On a wire cart, each reel spins on an 18 mm tube that is pushed through two side plates from the right. This part sits on the tube's right end. It stops the tube going in too far, and it is what a gloved hand grips to pull the tube out.

It stops against a plate 40 mm tall with a 19 mm hole at mid-height. In its normal place its inner face is 3 mm outside that plate, and the tube can move another 1 mm outward. The frame's outer surface is 8.75 mm outside the plate; stay within it, so nothing catches on doorways. The tube's end should finish flush with this part's outer face, and its bore stays open.

A 10 kg reel that jams on the tube can drag this part against the plate with about 100 N. Quantity: 24,000 a year.

A plain ring does both jobs. I make it 38 mm across, which keeps it inside the 40 mm plate and laps the 19 mm hole by 9.5 mm all round. It also stands 10 mm proud of the tube, enough for gloved fingertips once a push on the tube's left end has opened a gap behind it.

The thickness is 2.5 mm of S235 sheet. Inner face at 3, plus 2.5, plus 1 mm of outward play comes to 6.5 mm, inside the 8.75 allowed. The 100 N thrust is small for a ring held all round its bore.

The bore is 18.4 mm, so it drops over the 18 mm tube with 0.2 mm all round. It is TIG welded on the outer face, flush with the tube's end, which leaves the inner face clean to seat on the plate.

At 24,000 a year one stroke of a compound die cuts the bore and the outside together, so they stay concentric. Tumbling takes the burr off before welding, and the ring is powder coated with its tube.

The part in OpenSCAD (millimetres):

```openscad
// Small flange. Its inner face is at z = 0, 3 mm outside the plate in its normal place; z runs outward along the tube.

$fn = 96;

PLATE_T = 2.5; // sheet thickness
SMALL_D = 18;
SMALL_FLANGE_D = 38;
FLANGE_PLAY = 0.4;
outside = SMALL_FLANGE_D;
bore = SMALL_D + FLANGE_PLAY;
length = PLATE_T;

linear_extrude(length)
    difference() {
        circle(d = outside);
        circle(d = bore);
    }
```
